An emergency stop button has to face forward at the front edge of a robot's top shelf, where a visitor can hit it.
- Shelf: 9 mm plywood. The datum is the lower front edge, at the button's position along it.
- Two M4 countersunk bolts come down through the shelf, 21 mm to either side and 14 mm behind the edge; their nuts go underneath.
- Button: for a 22 mm panel hole, panel 1 to 5 mm thick, axis level and 27 mm below the datum. Its 40 mm head stands in front; a 29 mm ring nut tightens behind.
- A yellow background must show all round the head.
- The contacts reach 47 mm behind the panel's front, 19 mm to either side of the button's axis and 15 mm above and below it.
- A slap of 100 N must not bend it.
- 100 a year.

The button needs an upright panel and the shelf offers a level underside, so a single bend joins them. The face hangs flush with the shelf's front edge and the foot runs 30 mm back beneath the plywood.

The face is 60 wide and 54 high, with the 22.3 mm hole in its middle. Around the 40 mm head that leaves 10 mm of yellow at the sides and 7 above and below. The same width takes the two bolts, whose nuts clear the ring nut and the contacts.

I use 2 mm S235 steel. A 100 N slap acts 26 mm below the foot: 2.6 N m, which is 65 MPa at the bend and 76 across the bolt holes, against a yield of 235. Steel is also three times as stiff as aluminium, so the panel gives less under the hand.

It is laser-cut, bent and powder-coated yellow. The free corners are rounded to 5 mm, since they hang at hand height.

The model, in CadQuery:

```python
"""Stop bracket."""

import cadquery as cq

STRIP = 2
CLEAR = {2.5: 2.6, 3: 3.4, 4: 4.5, 5: 5.5, 6: 6.6}  # holes for rivets and screws
STOP_FACE, STOP_FOOT, STOP_HOLE = (60, 54), 30, 22.3  # IEC 60947-5-1 hole for a 22 mm button
BOTH = (-1, 1)
STOP_BOLTS = [(s * 21, 0) for s in BOTH]

wide, high = STOP_FACE
bracket = (
    cq.Workplane("YZ", origin=(-wide / 2, 0, 0))
    .polyline([
        (0, -high),
        (0, 0),
        (-STOP_FOOT, 0),
        (-STOP_FOOT, -STRIP),
        (-STRIP, -STRIP),
        (-STRIP, -high),
    ])
    .close()
    .extrude(wide)
)
bracket = bracket.edges("|X and >Y and >Z").fillet(2 * STRIP)
bracket = bracket.edges(cq.selectors.NearestToPointSelector((0, -STRIP, -STRIP))).fillet(STRIP)
bracket = bracket.edges("(|Y and <Z) or (|Z and <Y)").fillet(5)
bracket = (
    bracket.faces(">Y").workplane(origin=(0, 0, -high / 2))
    .hole(STOP_HOLE, STRIP)
)
bracket = (
    bracket.faces(">Z").workplane(origin=(0, -14, 0))
    .pushPoints(STOP_BOLTS)
    .hole(CLEAR[4], STRIP)
)

result = bracket
```
